- Two jobs at the bottom of a dropout fuse cutout: hold the cable connector, and stop the fuseholder when it falls open.
- Datum: axis of an M10 frame bolt, on the lower face of a copper strap that this part clamps. The bolt's end hangs 20.5 below; its nut and lock washer go on from below.
- The strap, 30 wide, turns down behind this part, its front face 21.5 behind the datum.
- Connector bolt: M10, 32 below the datum, pointing rearward. The conductor pulls 100 N rearward.
- The falling holder's end face comes up from below and must be stopped 57.5 below the datum, from 0.5 behind the bolt axis rearward.
- The stop takes a blow at each drop-out.
- Outdoors; 100,000 a year.

A single strip bent into a C serves both jobs: the upper leg is bolted down, the upright carries the connector, and the lower leg is the stop. Copper takes the current, so this can be S235 from a progressive die, galvanised.

The conductor alone would allow thinner metal. It bends the upper corner with 100 N × 29.5 mm = 3 N·m, and 30 × 5²/6 = 125 mm³ makes that 24 MPa. The 5 mm thickness is there for the holder's blow, which remains to be tested.

The lower leg reaches forward to 0.5 mm behind the bolt axis, with its underside 57.5 mm below the datum. Its upper face is 32 mm below the bolt's end, so washer and nut can be slipped in from the open front. Bends have an inside radius of one thickness, and both holes are 11 mm.

CAD program (build123d, mm):

```python
"""Lower terminal. +y points down and +x rearward; the origin is on the frame bolt's axis, 6.5 above the brief's datum: on top of the hinge plate (HINGE_T) that lies on the strap (STRIP_T)."""

from build123d import *

BOLT_HOLE = 11
STRIP_T = 1.5
STRIP_W = 30
CONNECTOR_Y = 38.5
HINGE_T = 5
LOWER_T, LOWER_R, LOWER_UPRIGHT_X, LOWER_FOOT, LOWER_REACH, LOWER_ENDS = 5, 5, 19, -14, 61.5, (4, 5)
LOWER_TERMINAL_PATH = ((LOWER_FOOT, HINGE_T + STRIP_T + LOWER_T / 2), (LOWER_UPRIGHT_X, HINGE_T + STRIP_T + LOWER_T / 2), (LOWER_UPRIGHT_X, LOWER_REACH), (0.5, LOWER_REACH))
MIN_Z = (Align.CENTER, Align.CENTER, Align.MIN)


def outline(corners):
    """A face from corners (x, y) or (x, y, radius)."""
    with BuildSketch() as sketch:
        Polygon(*[c[:2] for c in corners], align=None)
        for x, y, *radius in corners:
            if any(radius):
                fillet(sketch.vertices().sort_by_distance((x, y, 0))[0], radius[0])
    return sketch.sketch


def strip_section(path, t, r):
    """The edge of a strip of thickness t, bent along a path with inside radius r."""
    points = [Vector(p) for p in path]
    ways = [(b - a).normalized() for a, b in zip(points, points[1:])]
    sides = {1: [], -1: []}
    for p, a, b in zip(points, [ways[0], *ways], [*ways, ways[-1]]):
        mitre, turn = Vector(-a.Y - b.Y, a.X + b.X) / (1 + a.dot(b)), a.cross(b).Z
        for side, corners in sides.items():
            q = p + mitre * (side * t / 2)
            corners.append((q.X, q.Y, r if side * turn > 0 else r + t) if abs(turn) > 1e-6 else (q.X, q.Y))
    return outline(sides[1] + sides[-1][::-1])


def strip(path, t, r, width, ends):
    """A bent strip, its width along z; ends are the corner radii at its start and its end."""
    with BuildPart() as part:
        with BuildSketch():
            add(strip_section(path, t, r))
        extrude(amount=width / 2, both=True)
        for end, radius in zip((path[0], path[-1]), ends):
            if radius:
                fillet([min(part.edges(), key=lambda e: (e.center() - Vector(*end, side * width / 2)).length) for side in (1, -1)], radius)
    return part.part


def across(y):
    """The plane square to y, with local x along x and its normal toward +y."""
    return Plane((0, y, 0), x_dir=(1, 0, 0), z_dir=(0, 1, 0))


def bore(plane, d, length, at=(0, 0), mode=Mode.SUBTRACT):
    """A round hole, or with Mode.ADD a round boss, that runs from a plane along its normal."""
    with Locations(plane * Pos(*at)):
        Cylinder(d / 2, length, align=MIN_Z, mode=mode)


path = LOWER_TERMINAL_PATH
t = LOWER_T
r = LOWER_R

with BuildPart() as part:
    add(strip(path, t, r, STRIP_W, LOWER_ENDS))
    bore(across(0), BOLT_HOLE, 3 * HINGE_T)
    bore(Plane.YZ.offset(LOWER_UPRIGHT_X - LOWER_T), BOLT_HOLE, 2 * LOWER_T, (CONNECTOR_Y, 0))

result = part.part
```
